A processor card's steel front needs a dark, insulating face, 3,000 a year, that leaves every port and control free. From the card's middle and underside (x,z), the wall is flat from z=2.4 to 34.1 within x=±134, with ears to ±140.5 between z=4.6 and 24.5, and beyond x=±117 it starts at 4.6. It has openings of 32.2×14.4 at (−33.5,13.1), 50.5×10 at (52.75,11.5) and 14.1×6.7 at (89,10.5) and (105.5,10.5), 4 mm lamp holes at x=−86.5, −76.5, −66.5, −56.5 and 16.5, z=11.5, a 1.5 mm hole at (−97,10.2), countersinks of 6.6 at (−110.5,10.2) and 4.5 at (22.5,9.5) and (82.5,20), 6 mm ferrules at (±136,18), and latch windows 7.2 wide up to z=4.3 at x=±101.2.

Polycarbonate film of a V0 grade, 0.25 mm thick, is cut flat and stuck on with adhesive. It insulates and adds almost nothing to the depth. It ends where the wall's bends begin, because film glued round a bend would lift.

Port cut-outs are 0.2 mm larger than the steel's on each side, so a small error in sticking doesn't narrow an opening. The latch windows get 1.2 mm at each side and 1 mm above, which keeps the moving hooks off the film's edge. Round the ferrules the film has notches 7.4 mm wide, open to the ear's end, because a closed hole would leave a web of only 0.8 mm there.

The narrowest web, between a latch window and the USB socket above it, is 1.65 mm, enough to handle without tearing. Port corners are rounded to 0.4 mm for the same reason.

The part in OpenSCAD (millimetres):

```openscad
// Overlay. Lies flat: its y is the card's z.

$fn = 96;

SHEET = 1.2;
BEND_R = 1.2;
BEND = SHEET + BEND_R;
HEIGHT = 36.5;
FACE_TOP = HEIGHT - BEND;  // the wall is flat from BEND to here
WALL_X = 134;
EAR_X = 140.5;
EAR_Z = 24.5;
SLOT_X = 117;
SLOT_Z = 4.6;
WALL_END = [[SLOT_X, SLOT_Z, 0.6], [EAR_X, SLOT_Z, 1], [EAR_X, EAR_Z, 1], [WALL_X, EAR_Z, 1.5], [WALL_X, FACE_TOP, 1.2]];
FLAT_HEAD = 4.5;
FILM = 0.25;  // overlay
RJ_X = -33.5;
RJ_W = 31.2;
RJ_H = 13.4;
USB_XS = [89, 105.5];
USB_Z = 10.5;
USB_W = 13.1;
USB_H = 5.7;
CF_X = 52.75;
CF_W = 50.5;
CF_Z = 11.5;
CF_H = 10;
LAMP_XS = [-86.5, -76.5, -66.5, -56.5, 16.5];
LAMP_Z = 11.5;
LAMP_HOLE = 4;
OFFLINE_X = -110.5;
RESET_X = -97;
BUTTON_Z = 10.2;
OFFLINE_SINK = 6.6;
PINHOLE_D = 1.5;
SHROUD_SCREWS = [[22.5, 9.5], [82.5, 20]];
THUMB_X = 136;
THUMB_Z = 18;
CATCH_X = 101.2;
CATCH_W = 7.2;
CATCH_Z = 4.3;
PORT_PLAY = 1;  // the shells' earthing tabs span this gap
PORTS = [
    [RJ_X, 13.1, RJ_W + PORT_PLAY, RJ_H + PORT_PLAY],
    [CF_X, CF_Z, CF_W, CF_H],
    for (x = USB_XS) [x, USB_Z, USB_W + PORT_PLAY, USB_H + PORT_PLAY]
];  // x, z, width, height
SIDES = [-1, 1];

function unit(v) = v / norm(v);

// Arc that rounds the square corner p between its neighbours
function corner(before, p, after, r) =
    let (a = unit(before - p), b = unit(after - p), centre = p + r * (a + b))
    [for (i = [0 : $fn / 4])
        let (t = i * 360 / $fn)
        centre - r * (b * cos(t) + a * sin(t))];

function both_sides(half) = concat(
    half,
    [for (i = [len(half) - 1 : -1 : 0]) [-half[i][0], half[i][1], half[i][2]]]
);

// A profile through [u, v, corner radius] points, all corners square
module outline(points) {
    n = len(points);
    xy = [for (p = points) [p[0], p[1]]];
    polygon([
        for (i = [0 : n - 1])
            each corner(xy[(i + n - 1) % n], xy[i], xy[(i + 1) % n], points[i][2])
    ]);
}

module window(w, h, r = 0.4) {
    offset(r = r)
        square([w - 2 * r, h - 2 * r], center = true);
}

module holes(d, places) {
    for (p = places)
        translate(p)
            circle(d = d);
}

module thumb_slot(length, d) {
    hull()
        for (s = SIDES)
            translate([s * (length - d) / 2, 0])
                circle(d = d);
}

module overlay() {
    linear_extrude(FILM)
        difference() {
            outline(both_sides(concat([[SLOT_X, BEND, 0.6]], WALL_END)));

            for (p = concat(PORTS, [for (s = SIDES) [s * CATCH_X, 0, CATCH_W + 2, 2 * CATCH_Z + 1.6]]))
                translate([p[0], p[1]])
                    window(p[2] + 0.4, p[3] + 0.4);

            holes(LAMP_HOLE, [for (x = LAMP_XS) [x, LAMP_Z]]);
            holes(PINHOLE_D, [[RESET_X, BUTTON_Z]]);
            holes(OFFLINE_SINK + 0.4, [[OFFLINE_X, BUTTON_Z]]);
            holes(FLAT_HEAD + 0.7, SHROUD_SCREWS);

            for (s = SIDES)
                translate([s * EAR_X, THUMB_Z])
                    thumb_slot(2 * (EAR_X - THUMB_X) + 7.4, 7.4);
        }
}

overlay();
```
